- Middle gear of a toy robot's reduction. It takes drive from a small pinion and passes it on, slower, to a larger wheel.
- It turns freely on a fixed 4 mm steel shaft. x runs along that shaft.
- Driving pinion: 8 teeth, module 0.5, 20°, shift +0.55, addendum 0.8 modules, from x −1.2 to 1.2, axis 9.5 mm away.
- Driven wheel: 24 teeth, module 0.5, shift −0.45, addendum 1.1 modules, from x 4.4 to 5.6, axis 9.25 mm away.
- Along the shaft: the housing's wall at x 6. Near the driving pinion's axis a shoulder 5.4 mm wide ends at x −1.2. On the driven wheel's axis a 5 mm washer starts at x 0.65. The reduction's last wheel, 13.2 mm across, turns on an axis 11 mm from this shaft, from x 1.5 to 3.5; when its clutch slips, it shifts by 0.5 and then starts at x 1.
- 660 rpm, about 5 mN m at most. Greased, and it should run quietly.
- 100,000 a year.

The two centre distances settle the teeth: 2 x 9.5 / 0.5 − 8 = 30 for the wheel and 2 x 9.25 / 0.5 − 24 = 13 for the pinion. Both sit on one acetal moulding, which runs on steel with a little grease.

The 13-tooth pinion also suits the thick shaft. Its root radius is 2.83 mm and the bore's is 2.05, which leaves 0.78 mm of plastic under the teeth.

The load is small: 5 mN m / 3.25 mm = 1.5 N on a tooth. So width comes from the neighbours and not from strength. The wheel runs from x −1.1 to 0.6, between shoulder and washer. The pinion runs on to x 5.9, past the driven wheel, and its end face rides against the housing. No spacer is needed.

The pin gate sits on the wheel's face beside the pinion, clear of the teeth. But the reduction's last wheel sweeps over this face, to within 11 − 6.6 = 4.4 mm of the shaft's axis. When its clutch slips, it leaves 1 − 0.6 = 0.4 mm above the face, or 0.3 with this gear's end play, and the gate's stub can be as high as that. On a plain face it could rub. So the gate lies in a dimple, 2 mm wide at its floor and 0.3 deep, 5.3 mm from the axis. That gives the stub 0.3 + 0.3 = 0.6 mm at worst.

The part in build123d (millimetres):

```python
"""Second gear."""

import math
from build123d import *

GAP = 0.1  # between pieces that lie on each other
SHAFT_D = 2
HIP_SHAFT_D = 4
RUN = 0.1
RUN_D = SHAFT_D + RUN
HIP_Y, HIP_Z = 3.5, 90.5
MODULE, PRESSURE_ANGLE, BACKLASH, ROOT_CLEARANCE = 0.5, 20, 0.1, 0.2
SECOND_MESH = (8, 30, 0.55, 0.8, 1.25)
THIRD_MESH = (13, 24, 0.45, 1, 1.1)
OUTPUT_MESH = (8, 25, 0.5, 0.85, 1.2)
SECOND_CENTRES, THIRD_CENTRES, OUTPUT_CENTRES = (MODULE * (mesh[0] + mesh[1]) / 2 for mesh in (SECOND_MESH, THIRD_MESH, OUTPUT_MESH))
CRANK_DROP = 11
LINK_DROP = (THIRD_CENTRES ** 2 - OUTPUT_CENTRES ** 2 + CRANK_DROP ** 2) / (2 * CRANK_DROP)
LINK_Y = HIP_Y - math.sqrt(THIRD_CENTRES ** 2 - LINK_DROP ** 2)
MOTOR_Y = -2.3
HIP = (HIP_Y, HIP_Z)  # this gear's shaft
LINK_TOP = (LINK_Y, HIP_Z - LINK_DROP)  # the driven wheel's shaft
CROWN = (MOTOR_Y, HIP_Z + math.sqrt(SECOND_CENTRES ** 2 - (HIP_Y - MOTOR_Y) ** 2))
GEAR_ROOM = 6
GEAR_END = GEAR_ROOM - GAP
SECOND_X = (-1.1, 0.6)
GATE_DIMPLE, GATE_DIMPLE_D, GATE_X = (0, 5.3), 2, SECOND_X[1] - 0.3  # in the wheel's face: its gate lies sunk, clear of the reduction's last wheel


def spot(axis, at, w):
    """The point that lies at `at` across the axis and at w along it."""
    return Vector(*{"x": (w, at[0], at[1]), "y": (at[0], w, at[1]), "z": (at[0], at[1], w)}[axis])


def outline(corners, radii):
    """A flat face through the corners, each rounded by its radius."""
    runs = []
    for before, here, after, r in zip(corners[-1:] + corners, corners, corners[1:] + corners[:1], radii):
        u, v = (before - here).normalized(), (after - here).normalized()
        half = math.radians(u.get_angle(v)) / 2
        runs.append([here + u * (r / math.tan(half)), here + (u + v).normalized() * (r / math.sin(half) - r), here + v * (r / math.tan(half))] if r else [here])
    edges = []
    for run, following in zip(runs, runs[1:] + runs[:1]):
        edges += [Edge.make_three_point_arc(*run)] if len(run) > 1 else []
        edges.append(Edge.make_line(run[-1], following[0]))
    return Face(Wire(edges))


def turned(profile, axis, at=(0, 0), side=1):
    """A body of revolution from its profile (radius, place along the axis, corner radius)."""
    out = spot(axis, (0, -1 if axis != "z" else 1), 0)
    face = outline([spot(axis, at, side * p[1]) + out * p[0] for p in profile], [p[2] if len(p) > 2 else 0 for p in profile])
    return Solid.revolve(face, 360, Axis(spot(axis, at, 0), spot(axis, (0, 0), 1)))


def shaft_bore(start, end, at=(0, 0), d=RUN_D):
    """A hole along x with a lead-in at each end."""
    r, lead = d / 2, 0.15
    return turned([(0, start - 0.01), (r + lead, start - 0.01), (r, start + lead), (r, end - lead), (r + lead, end + 0.01), (0, end + 0.01)], "x", at)


def teeth(count, shift, addendum, dedendum, start, end, turn=0):
    """An involute spur gear along x, one of whose teeth points to +y before the turn."""
    pitch, angle = MODULE * count / 2, math.radians(PRESSURE_ANGLE)
    base, root, tip = pitch * math.cos(angle), pitch + MODULE * (shift - dedendum), pitch + MODULE * (shift + addendum)
    involute = lambda r: math.tan(a := math.acos(min(base / r, 1))) - a
    half = lambda r: (math.pi / 2 + 2 * shift * math.tan(angle) - BACKLASH / MODULE / 2) / count + involute(pitch) - involute(r)
    low = max(base, root + 0.05)
    radii, edges = (low, low + 0.45 * (tip - low), tip), []
    for k in range(count):
        at = lambda r, a: Vector(start, r, 0).rotate(Axis.X, turn + 360 * k / count + math.degrees(a))
        rising, falling, foot = [at(r, -half(r)) for r in radii], [at(r, half(r)) for r in radii[::-1]], half(low)
        edges += [Edge.make_line(at(root, -foot), rising[0]), Edge.make_three_point_arc(*rising), Edge.make_line(rising[-1], falling[0]),
                  Edge.make_three_point_arc(*falling), Edge.make_line(falling[-1], at(root, foot)),
                  Edge.make_line(at(root, foot), at(root, 2 * math.pi / count - foot))]
    return Solid.extrude(Face(Wire(edges)), (end - start, 0, 0))


def toward(a, b):
    return math.degrees(math.atan2(b[1] - a[1], b[0] - a[0]))


def pinion_teeth(mesh, start, end, turn=0):
    """Turned toward its wheel, it points a tooth at it."""
    count, _, shift, addendum, mate = mesh
    return teeth(count, shift, addendum, mate + ROOT_CLEARANCE, start, end, turn)


def wheel_teeth(mesh, start, end, turn):
    """Turned toward its pinion, it points a gap at it."""
    _, count, shift, mate, addendum = mesh
    return teeth(count, -shift, addendum, mate + ROOT_CLEARANCE, start, end, turn + 180 / count)


with BuildPart() as gear:
    add([wheel_teeth(SECOND_MESH, *SECOND_X, toward(HIP, CROWN)), pinion_teeth(THIRD_MESH, SECOND_X[1], GEAR_END, toward(HIP, LINK_TOP))])
    add([shaft_bore(SECOND_X[0], GEAR_END, d=HIP_SHAFT_D + RUN),
         turned([(0, GATE_X), (GATE_DIMPLE_D / 2, GATE_X), (GATE_DIMPLE_D / 2 + 0.1, SECOND_X[1]), (0, SECOND_X[1])], "x", GATE_DIMPLE)],
        mode=Mode.SUBTRACT)

result = gear.part
```
